On a toy astronaut's head, the right cheek joins a helmet that ends 11.7 mm from the middle, with an outline of 20.2 mm radius round the head's centre and 15.2 round a point 15 above it. Rearward, up and outward in mm from that centre, a gearbox inside fills radii of 18.3 and 13.7 up to 14.7, where its edge is rounded by 1.8, and has seats at (−4.9, −8.2, 17) and (−8.5, 4.3, 17), to which 2.5 mm pegs of a shoulder cap pin this piece; the cap covers 12 round (−2.8, 0) and 6.5 round (−11, −8). A 34 mm domed window lies between them at 18.1, a conical face ring 6.6 up widens from 12.6 radius at 20.8 forward to 14.1 at 13.2, and the 26 mm gear at (0, 12.1) must stay in view; 60,000 a year.

The view of the gear leads the design: this is more a frame than a wall. One opening of 16.2 mm radius lies under the domed window, and a crescent above it, bounded by a circle of 11.2 mm radius centred 15 mm up, shows the top of the gear.

Something must still carry the pegs. A tongue runs in from the front edge, within the shoulder cap's outline and so hidden by it, with the two 2.5 mm holes beside a 14 mm hole round the head's centre.

It is injection moulded in ABS with a 1.1 mm wall, as a shallow dish that starts at 12.3, 0.6 mm from the helmet. The inside clears the gearbox by 0.8 mm round the lower lobe and 0.4 round the upper, where only 0.2 is left between the rounded edges. The inner face at 17 rests on the gearbox's seats. The front edge is notched 0.3 mm larger than the face ring.

The part in build123d (millimetres):

```python
"""Right head side, from the head's centre. The left one is drawn (rearward, up, outward) and mirrored, so the result's x points forward."""

import math
from build123d import *

DRAFT = 1
WALL = 1.1
PEG = 2.5
PEG_L = 3.2
LEAD_IN = 0.3
UPPER_LOBE = 15  # centre of the head's upper lobe over the lower one
SIDE_PEG = (7, 6.5)  # toward the shoulder, and each side of that line
HEAD_R = (20.2, 15.2)  # lower and upper lobe
SEAM = (11.7, 12.3)  # the helmet ends, the head side begins
HEAD_SIDE_X, HEAD_SIDE_EDGE = (18.1, 16.1), 3.7  # lower and upper lobe
UPPER_WINDOW_R = 11.2
WINDOW_R = 17
DISC = ((-2.8, 0), 12, (-11, -8), 6.5)
UNDER_DISC = 14  # a hole in window and head side that the shoulder disc covers
SHOULDER_AT = (-13, -3.8)
FACE_AT = (6.6, 20.2)  # up, forward
BEZEL_R, BEZEL_Z = (12.6, 14.1), (0.6, -7)  # at its front and its back


def polar(r, angle, about=(0, 0)):
    return (about[0] + r * math.cos(math.radians(angle)), about[1] + r * math.sin(math.radians(angle)))


def bearing(a, b):
    return math.degrees(math.atan2(b[1] - a[1], b[0] - a[0]))


SHOULDER_TURN = bearing((0, 0), SHOULDER_AT)
WINDOW_PEGS = [(SIDE_PEG[0], way * SIDE_PEG[1]) for way in (1, -1)]  # the window is drawn with the shoulder on its +x
SIDE_PEGS = [polar(math.hypot(*at), SHOULDER_TURN + bearing((0, 0), at)) for at in WINDOW_PEGS]
FACE_PLACE = Pos(0, *FACE_AT)


def outline(corners, inset=0.0):
    """A polygon with rounded corners, moved inward by inset."""
    area = sum(a[0] * b[1] - b[0] * a[1] for a, b in zip(corners, corners[1:] + corners[:1]))
    corners = corners if area > 0 else corners[::-1]
    points, radii = [], []
    for before, here, after in zip(corners[-1:] + corners, corners, corners[1:] + corners[:1]):
        turn = (bearing(here, after) - bearing(before, here) + 180) % 360 - 180
        points.append(polar(inset / math.cos(math.radians(turn / 2)), bearing(before, here) + turn / 2 + 90, here))
        radii.append(max(here[2] - math.copysign(1, turn) * inset, 0) if here[2] else 0)
    with BuildSketch() as sketch:
        Polygon(*points, align=None)
        for point, radius in zip(points, radii):
            if radius > 0.15:
                fillet(sketch.vertices().sort_by_distance(point)[0], radius)
    return sketch.sketch


def belt(a, ra, b, rb):
    """Two circles and their common tangents."""
    along, spread = bearing(a, b), math.degrees(math.acos((ra - rb) / math.dist(a, b)))
    with BuildSketch() as sketch:
        with BuildLine():
            ThreePointArc(polar(ra, along + spread, a), polar(ra, along + 180, a), polar(ra, along - spread, a))
            Line(polar(ra, along - spread, a), polar(rb, along - spread, b))
            ThreePointArc(polar(rb, along - spread, b), polar(rb, along, b), polar(rb, along + spread, b))
            Line(polar(rb, along + spread, b), polar(ra, along + spread, a))
        make_face()
    return sketch.sketch


def drawn(sketch, start, end, taper=DRAFT, edge=0.0):
    """The sketch extruded from one height to another, narrowing by the draft, its far edge rounded."""
    with BuildPart() as body:
        extrude(sketch, abs(end - start), dir=(0, 0, 1))
        if taper:
            draft([face for face in body.faces() if abs(face.normal_at().Z) < 0.5], Plane.XY, taper)
        if edge:
            fillet(body.faces().sort_by(Axis.Z)[-1].edges(), edge)
        if end < start:
            mirror(about=Plane.XY, mode=Mode.REPLACE)
    return body.part.moved(Pos(0, 0, start))


def turned(profile):
    """A body of revolution about z through points (radius, z), which may have a corner radius."""
    with BuildPart() as body:
        with BuildSketch(Plane.XZ):
            add(outline([(*point, 0)[:3] for point in profile]))
        revolve()
    return body.part


def socket(diameter=PEG, depth=PEG_L + 0.3, lead_in=LEAD_IN):
    """A hole with a lead-in, from z = 0 down."""
    r = diameter / 2
    return turned([(0, -depth), (r, -depth), (r, -lead_in), (r + lead_in, 0), (r + lead_in, LEAD_IN), (0, LEAD_IN)])


def lobes(radii, inset=0.0):
    return belt((0, 0), radii[0] - inset, (0, UPPER_LOBE), radii[1] - inset)


def head_side_body(inset=0.0):
    """Both lobes, and the lower one's dome on them; with an inset, the room inside."""
    r, top = HEAD_R[0] - 0.3 - inset, HEAD_SIDE_X[0] - inset
    with BuildPart() as body:
        add(drawn(lobes(HEAD_R, inset), SEAM[1], HEAD_SIDE_X[1] - inset, DRAFT, HEAD_SIDE_EDGE - inset))
        add(turned([(0, SEAM[1]), (r, SEAM[1]), (r - 0.3, SEAM[1] + 2.8 - inset / 4, 5 - inset), (WINDOW_R + 0.7 - inset / 2, top), (0, top)]))
    return body.part


def bezel(grow=0.0):
    """The helmet's raised ring round the face."""
    (front_r, back_r), (front, back) = BEZEL_R, BEZEL_Z
    return turned([(0, back - grow), (back_r + grow, back - grow), (front_r + grow, front + grow, 0.6), (0, front + grow)])


def make_left_head_side():
    lower, upper = HEAD_SIDE_X
    with BuildPart() as side:
        add(head_side_body())
        add(head_side_body(WALL), mode=Mode.SUBTRACT)
        with BuildSketch(Plane.XY.offset(upper - WALL - 0.1)):
            with Locations((0, UPPER_LOBE)):
                Circle(UPPER_WINDOW_R)
            Circle(HEAD_R[0] - 0.6, mode=Mode.SUBTRACT)
        extrude(amount=2 * WALL, mode=Mode.SUBTRACT)
        with BuildSketch(Plane.XY.offset(lower - WALL - 0.1)):
            Circle(WINDOW_R - 0.8)
            add(belt(DISC[0], DISC[1] - 1, *DISC[2:]), mode=Mode.SUBTRACT)
            Circle(UNDER_DISC / 2)
        extrude(amount=2 * WALL, mode=Mode.SUBTRACT)
        with Locations(*[(*at, lower) for at in SIDE_PEGS]):
            add(socket(depth=2 * WALL), mode=Mode.SUBTRACT)
        with Locations(Rot(0, -90, 0) * FACE_PLACE):
            add(bezel(LEAD_IN), mode=Mode.SUBTRACT)
    return side.part


left = make_left_head_side()

with BuildPart() as right:
    add(left)
    mirror(about=Plane.YZ, mode=Mode.REPLACE)

result = right.part
```
